- Need: 12,000 a year of a sealed ring that closes the wiring room at the rear of a servo motor and carries its signal connector. Datum: shaft axis, y up; z = 0 at the front face.
- Front neighbour: spigot 139.94 across, 6 long, with a 2 mm O-ring. Four M5 x 35 screws enter its threads by 8.5 mm, at (70.3, 32.5) and each quarter turn.
- Rear neighbour: a cover at z = 33 with the same spigot. It hides the M5 heads, and its own two M5 screws reach 8 mm into this part at ±(70.3, -32.5).
- Connector: foot 26 square, centred at x = 16, z = 19, seated 76.7 above the axis. Four M3 screws, 19.8 apart, reach 4 mm in. Its leads pass a grommet with a 17.2 body and a 19 rim.
- Outline of the neighbours: flats 154 to 155 apart and 72 wide before their corners are rounded, shallow valleys between them, 148 across.
- Leads inside need a radius of 60.
- No motor torque passes through; IP65.

Both neighbours seal on the same spigot, so one straight 140 mm bore serves both. It is turned right through, with a lead-in at each end that eases the O-rings past the edge.

The outline leaves about 7 mm of wall at the flats and 4 mm at the valleys. An A380 die casting gives this shape cheaply at 12,000 a year. The thick corners are cored from the faces, to keep the walls even and the metal sound.

The M5 heads sit in pockets 6.5 deep, 1.5 mm below the cover's face. That sets the seats at z = 26.5, from which a 35 mm screw reaches 8.5 mm into the front neighbour.

The connector's pad is the tight spot. Its M3 holes are drilled 5.6 deep with a flat bottom, which leaves 1.3 mm of metal to the bore; a pointed drill would leave under 1 mm between the hole and the sealed room. The 17 mm lead hole has a 19 mm seat for the grommet's rim.

The part in FreeCAD (millimetres):

```python
"""Rear housing."""

import math

import FreeCAD as App
import Part
from FreeCAD import Vector

HALF = 77.5
FLAT = 36
VALLEY = 52.4
CORNER_R = 5
VALLEY_R = 10
STOCK = 0.6  # on the machined faces of the castings
HOUSING_X = 154
COVER_X = 187
HOUSING_L = COVER_X - HOUSING_X
BOLT_OUT, BOLT_ALONG = 70.3, 32.5
TIE_BOLTS = [(-BOLT_OUT, BOLT_ALONG), (-BOLT_ALONG, -BOLT_OUT), (BOLT_OUT, -BOLT_ALONG), (BOLT_ALONG, BOLT_OUT)]
HOUSING_SCREWS = [(x, -y) for x, y in TIE_BOLTS]
COVER_SCREWS = TIE_BOLTS[::2]
HOUSING_POCKET_R, HOUSING_POCKET_DEPTH = 4.9, 6.5
CLEARANCE = {3: 3.4, 5: 5.5, 6: 6.6}
PITCH = {3: 0.5, 4: 0.7, 5: 0.8, 6: 1, 8: 1.25}
TAPPED = {3: (4.8, 5.6), 4: (8, 9.5), 5: (10, 12.5), 6: (12, 15), 8: (16, 20)}  # depth of thread and of drill
DRILL_POINT = 140
HOUSING_BORE, HOUSING_LEAD_IN = 140, 0.8
SIGNAL_AT = (173, 16)
PAD_Y, PAD_W, PAD_CORNER_R = 76.7, 28, 3
SIGNAL_HOLE = 17
FOOT_SCREW_PITCH = 19.8
LEAD_SEAT_D = 19
LEAD_SEAT_DEPTH = 1.5


def polar(radius, angle):
    return radius * math.cos(math.radians(angle)), radius * math.sin(math.radians(angle))


def turned(x, y, angle):
    c, s = polar(1, angle)
    return x * c - y * s, x * s + y * c


FOOT_SCREWS = [turned(FOOT_SCREW_PITCH / 2, FOOT_SCREW_PITCH / 2, 90 * k) for k in range(4)]


def rounded(corners, z):
    """A closed wire at height z through corners (x, y, radius)."""
    points = [Vector(x, y, z) for x, y, radius in corners]
    arcs = []
    for k, corner in enumerate(points):
        radius = corners[k][2]
        before = (points[k - 1] - corner).normalize()
        after = (points[(k + 1) % len(points)] - corner).normalize()
        half_angle = before.getAngle(after) / 2
        middle = (before + after).normalize()
        tangent = radius / math.tan(half_angle)
        arcs.append((corner + before * tangent, corner + middle * (radius / math.sin(half_angle) - radius), corner + after * tangent))
    edges = []
    for arc, following in zip(arcs, arcs[1:] + arcs[:1]):
        edges.append(Part.Arc(*arc).toShape())
        edges.append(Part.LineSegment(arc[2], following[0]).toShape())
    return Part.Wire(edges)


def rounded_square(x, y, size, radius, z):
    h = size / 2
    return rounded([(x - h, y - h, radius), (x + h, y - h, radius), (x + h, y + h, radius), (x - h, y + h, radius)], z)


def turned_section(corners):
    """A solid of revolution about Z, from corners (r, z) of half its section."""
    points = [Vector(r, 0, z) for r, z in corners]
    face = Part.Face(Part.makePolygon(points + points[:1]))
    return face.revolve(Vector(0, 0, 0), Vector(0, 0, 1), 360)


def body_corners(inset=0.0):
    slope = math.atan2(VALLEY - FLAT, HALF - VALLEY)
    half, flat = HALF - inset, FLAT - inset * math.tan(math.pi / 4 - slope / 2)
    valley = VALLEY - inset / (math.sin(slope) + math.cos(slope))
    quarter = [(half, flat, CORNER_R - inset), (valley, valley, VALLEY_R + inset), (flat, half, CORNER_R - inset)]
    return [(*turned(x, y, 90 * k), r) for k in range(4) for x, y, r in quarter]


def screw_pockets(places, radius, floor, top):
    """Recesses that take a screw head out of the corner of a flat."""
    size = 30
    grow = (top - floor) * math.tan(math.radians(2))
    pockets = []
    for x, y in places:
        cx = x + math.copysign(size / 2 - radius, x)
        cy = y + math.copysign(size / 2 - radius, y)
        pockets.append(Part.makeLoft([
            rounded_square(cx, cy, size, radius, floor),
            rounded_square(cx, cy, size + 2 * grow, radius + grow, top),
        ], True, True))
    return pockets


def point_height(d):
    return d / 2 / math.tan(math.radians(DRILL_POINT / 2))


def blind_hole(d, depth, drill_d, drill_depth, flat=False):
    """A reamed or tapped hole from z = 0 downward, with its drilled end."""
    return turned_section([(0, 0), (d / 2, 0), (d / 2, -depth), (drill_d / 2, -depth), (drill_d / 2, -drill_depth), (0, -drill_depth - (0 if flat else point_height(drill_d)))])


def tapped_hole(d, flat=False):
    return blind_hole(d, TAPPED[d][0], d - PITCH[d], TAPPED[d][1], flat)


def core_pin(d, depth, mouth, direction=Vector(0, 0, -1)):
    """A cast hole from its mouth inward."""
    return Part.makeCone(d / 2, d / 2 - depth * math.tan(math.radians(1.5)), depth, mouth, direction)


def connector_seat(y, z, hole_d):
    """The flat, the lead hole with its grommet's seat and the four threads under a connector."""
    down = Vector(0, 0, -1)
    pad = Part.Face(rounded_square(0, 0, PAD_W, PAD_CORNER_R, 0)).extrude(Vector(0, 0, 2))
    tools = [
        Part.makeCylinder(hole_d / 2, 12, Vector(0, 0, 0), down),
        Part.makeCylinder(LEAD_SEAT_D / 2, LEAD_SEAT_DEPTH, Vector(0, 0, 0), down),
    ]
    for sx, sy in FOOT_SCREWS:  # flat-bottomed, so that a wall stays between them and the sealed room
        tools.append(tapped_hole(3, flat=True).translated(Vector(sx, sy, 0)))
    seat = pad.multiFuse(tools).removeSplitter()
    seat.Placement = App.Placement(Vector(y, PAD_Y, z), App.Rotation(Vector(1, 0, 0), -90))
    return seat


HOUSING_CORE_DEPTH, SCREW_CORE_DEPTH = 15, 22
HOUSING_SLOTS = [(turned(72.4, side * 19, 90 * k), 90 * k + 90 + side * 7) for k in range(4) for side in (-1, 1)]


def toward_valley(corner, distance):
    """From a corner of a flat toward the valley beside it."""
    along = [math.copysign(distance / math.sqrt(2), v) for v in corner]
    return (corner[0] - along[0], corner[1] + along[1]) if abs(corner[0]) > abs(corner[1]) else (corner[0] + along[0], corner[1] - along[1])


def slot(start, end, radius, z):
    """A slot's outline at height z, from the centres of its two ends."""
    a, b = Vector(*start, z), Vector(*end, z)
    along = (b - a).normalize() * radius
    side = Vector(-along.y, along.x, 0)
    return Part.Wire([
        Part.LineSegment(a - side, b - side).toShape(),
        Part.Arc(b - side, b + along, b + side).toShape(),
        Part.LineSegment(b + side, a + side).toShape(),
        Part.Arc(a + side, a - along, a - side).toShape(),
    ])


def slot_core(start, end, width, z, depth, taper):
    """A slot cast from the face at z; a negative depth goes downward."""
    inset = abs(depth) * math.tan(math.radians(taper))
    return Part.makeLoft([slot(start, end, width / 2, z), slot(start, end, width / 2 - inset, z + depth)], True, True)


def corner_core(corner, z, depth):
    """A slot cast into a corner of the housing from the face at z; a negative depth goes downward."""
    return slot_core(toward_valley(corner, 7), corner, 6.8, z, depth, 1.5)


def lead_core():
    """The slide that forms the hole under the signal connector."""
    return core_pin(SIGNAL_HOLE - 0.5, 14, Vector(SIGNAL_AT[1], HALF + 0.5, SIGNAL_AT[0] - HOUSING_X), Vector(0, -1, 0))


def cast_rear_housing():
    """The rear housing as it leaves the die; it parts at its front face."""
    top, bore_r, seat = HOUSING_L + STOCK, HOUSING_BORE / 2 - 0.3, HOUSING_L - HOUSING_POCKET_DEPTH
    inset = (top + STOCK) * math.tan(math.radians(0.8))
    body = Part.makeLoft([rounded(body_corners(), -STOCK), rounded(body_corners(inset), top)], True, True)
    cores = screw_pockets(HOUSING_SCREWS, HOUSING_POCKET_R, seat, top + 1)
    cores.append(turned_section([(0, -STOCK), (bore_r, -STOCK), (bore_r - 0.5, HOUSING_L / 2), (bore_r, top), (0, top)]))
    for corner in HOUSING_SCREWS:  # the thick places are cored from both faces
        cores.append(corner_core(corner, -STOCK, SCREW_CORE_DEPTH + STOCK))
    for corner in TIE_BOLTS:
        cores.append(corner_core(corner, -STOCK, HOUSING_CORE_DEPTH + 1))
        if corner not in COVER_SCREWS:
            cores.append(corner_core(corner, top, -HOUSING_CORE_DEPTH))
    for x, y in HOUSING_SCREWS:
        cores.append(core_pin(CLEARANCE[5] + 0.3, seat - SCREW_CORE_DEPTH, Vector(x, y, seat)))
    for x, y in [*COVER_SCREWS, *(toward_valley(corner, 9) for corner in COVER_SCREWS)]:
        cores.append(core_pin(3.8, 11.5, Vector(x, y, top)))
    for z in (-STOCK, top):
        for (x, y), angle in HOUSING_SLOTS:
            under_connector = x > 0 and y > 70
            if under_connector and z > 0:
                continue
            dx, dy = polar((10 - 4.6) / 2, angle)
            depth = 6 if under_connector else HOUSING_CORE_DEPTH
            cores.append(slot_core((x - dx, y - dy), (x + dx, y + dy), 4.6, z, -depth if z > 0 else depth, 2))
    cores.append(lead_core())
    for core in cores:
        body = body.cut(core)
    return body.removeSplitter()


bore_r, lead = HOUSING_BORE / 2, HOUSING_LEAD_IN
housing = cast_rear_housing()
housing = housing.cut(turned_section([(0, -2), (100, -2), (100, 0), (bore_r + lead / 2, 0), (bore_r, lead), (bore_r, HOUSING_L - lead), (bore_r + lead / 2, HOUSING_L), (100, HOUSING_L), (100, HOUSING_L + 2), (0, HOUSING_L + 2)]))
for x, y in COVER_SCREWS:
    housing = housing.cut(tapped_hole(5).translated(Vector(x, y, HOUSING_L)))
housing = housing.cut(connector_seat(SIGNAL_AT[1], SIGNAL_AT[0] - HOUSING_X, SIGNAL_HOLE))

result = housing.removeSplitter()
Part.show(result)
```
